Background: a toy tractor's cab is open at the top and needs a roof that a child cannot easily pull off. Positions in mm from the centre plane and from the line through the front pair of holes, rearward positive.

- The cab's rim is flat, 45 wide, and runs from -4.8 (a curved visor) to 35.
- It has 2.2 mm holes at (±8, 0), 3.2 deep, and (±20.5, 32.6), 5.8 deep.
- Over each door is a rail 4 deep, inner face at x 20, with an opening under it from 7.6 to 26.2.
- A hand leans on the top with 30 N. The loader's arms come to rest against the front edge when fully raised.
- The toy's carton leaves about 25 above the rim.
- It must go on by a straight push, without tools.
- 100,000 a year; its colour differs from the cab's.

A push fit that survives a child needs more than pegs, so this roof has pegs to place it and hooks to hold it. It is one white PP moulding with a 1.4 mm wall.

Four pointed pegs of 2.28 mm press into the 2.2 mm holes. Above each peg a post, 3.8 mm at the crown, runs up to the dome and stands on the rim, so the hand's 30 N goes straight into the cab. Two hooks, 10 mm long, catch 0.8 mm under the door rails, with 0.15 mm of overtravel so that they click home. Slides in the mould form their barbs.

The top is a shallow dome of 160 mm radius, stiffer than a flat sheet, with a raised hatch for looks. It stands 9.8 mm above the rim. The skirt overhangs the visor by 0.4 mm, so the loader's arms meet the roof first.

The part in FreeCAD (millimetres):

```python
"""Roof, placed as on the whole toy: y runs to the rear with the front pair of holes at y = 15.8, and the cab's rim is at z = 103."""

import FreeCAD as App
import Part
from FreeCAD import Vector
from math import cos, radians, tan

WALL = 1.4
DRAFT = 1
PLAY = 0.2
TIGHT, LATCH = 0.08, 0.15  # interference of the pegs; overtravel of a barb
CAB_TOP = 103
DOOR_TOP = 99
ROOF_PEGS, PEG_D = [(-8, 15.8, 3.2), (8, 15.8, 3.2), (-20.5, 48.4, 5.8), (20.5, 48.4, 5.8)], 2.2  # place and depth of the holes; the rear pegs are in before the hooks click
HOOK_X, HOOK_Y, HOOK_BARB = 19.9, (28, 38), 0.8
ROOF_PLAN, ROOF_CROWN, ROOF_R = [(22.8, 54, 5), (22.8, 14.8, 4), (9, 10.6, 25)], (46, 112), 160
ROOF_DRAFT = 8


def rect(x0, x1, y0, y1, r=0):
    return [(x0, y0, r), (x1, y0, r), (x1, y1, r), (x0, y1, r)]


def paired(half):
    """A plan from its right half."""
    return [(-x, y, r) for x, y, r in half] + half[::-1]


def outline(plan, z, inset=0):
    """The wire of a plan with rounded corners at z, moved in by the inset."""
    up = Vector(0, 0, 1)
    points = [Vector(x, y, z) for x, y, _ in plan]
    arcs = []
    for before, point, after, (_, _, r) in zip(points[-1:] + points, points, points[1:] + points[:1], plan):
        a, b = (point - before).normalize(), (after - point).normalize()
        inward = (b - a).normalize()
        centre = point + inward * (r / cos(a.getAngle(b) / 2))
        arcs.append([centre - n * (r - inset) for n in (up.cross(a), inward, up.cross(b))])
    edges = []
    for previous, arc in zip(arcs[-1:] + arcs, arcs):
        edges.append(Part.LineSegment(previous[2], arc[0]).toShape())
        edges.append(Part.Arc(*arc).toShape())
    return Part.Wire(edges)


def upright(plan, z0, z1, angle=DRAFT):
    """A plan with rounded corners at z0 carried up to z1, narrowing by its draft."""
    narrowing = (z1 - z0) * tan(radians(angle))
    return Part.makeLoft([outline(plan, z0), outline(plan, z1, narrowing)], True, True)


def prism(points, along):
    return Part.Face(Part.makePolygon(points + points[:1])).extrude(along)


def roof_dome(inset):
    # the ball lies on its side, which keeps its poles and seam clear of the roof
    ball = Part.makeSphere(ROOF_R - inset)
    ball.Placement = App.Placement(
        Vector(0, ROOF_CROWN[0], ROOF_CROWN[1] - ROOF_R), App.Rotation(Vector(0, 1, 0), 90)
    )
    return ball


def roof_form(inset):
    """The roof's outer form, or the form inset from it; the inset one reaches below the cab's top."""
    # lowering the drafted block by this much moves its sides in by the inset
    base = CAB_TOP - inset / tan(radians(ROOF_DRAFT))
    form = upright(paired(ROOF_PLAN), base, ROOF_CROWN[1] + 1, ROOF_DRAFT).common(roof_dome(inset))
    rim = [edge for face in form.Faces if isinstance(face.Surface, Part.Sphere) for edge in face.Edges]
    return form.makeFillet(2.4 - inset, rim)


roof = roof_form(0)
for plan, high in ((rect(-16, 16, 16, 49, 4), 0.3), (rect(-10, 10, 15, 44, 3), 0.8)):  # raised panel and hatch
    roof = roof.fuse(upright(plan, CAB_TOP, 115).common(roof_dome(-high)))
roof = roof.cut(roof_form(WALL))

# pointed pegs, and hooks that catch under the doors' top rails
middle = roof_form(WALL / 2)
high = 10
spread = high * tan(radians(DRAFT))
r = (PEG_D + TIGHT) / 2
for px, py, deep in ROOF_PEGS:
    boss = Part.makeCone(1.9 - spread, 1.9, high, Vector(px, py, CAB_TOP)).common(middle)
    shank = Part.makeCylinder(r, deep - 1.2, Vector(px, py, CAB_TOP + 1.2 - deep))
    point = Part.makeCone(r - 0.5, r, 1.2 - PLAY, Vector(px, py, CAB_TOP + PLAY - deep))
    roof = roof.fuse(boss).fuse(shank.fuse(point))

x, catch = HOOK_X, DOOR_TOP - LATCH
y0, y1 = HOOK_Y
stem_side = prism(
    [
        Vector(0, y0, CAB_TOP),
        Vector(0, y1, CAB_TOP),
        Vector(0, y1 + spread, CAB_TOP + high),
        Vector(0, y0 - spread, CAB_TOP + high),
    ],
    Vector(30, 0, 0),
)
stem = prism(
    [
        Vector(x - 1.3, 0, CAB_TOP),
        Vector(30, 0, CAB_TOP),
        Vector(30, 0, CAB_TOP + high),
        Vector(x - 1.3 - spread, 0, CAB_TOP + high),
    ],
    Vector(0, 60, 0),
).common(stem_side).common(middle)
hook = prism(
    [
        Vector(x - 1.3, y0, CAB_TOP),
        Vector(x, y0, CAB_TOP),
        Vector(x, y0, catch),
        Vector(x + 0.1 + HOOK_BARB, y0, catch),
        Vector(x - 0.3, y0, catch - 2.4),
        Vector(x - 1.1, y0, catch - 2.4),
    ],
    Vector(0, y1 - y0, 0),
).fuse(stem)
roof = roof.fuse(hook).fuse(hook.mirror(Vector(0, 0, 0), Vector(1, 0, 0)))

result = roof.removeSplitter()
Part.show(result)
```
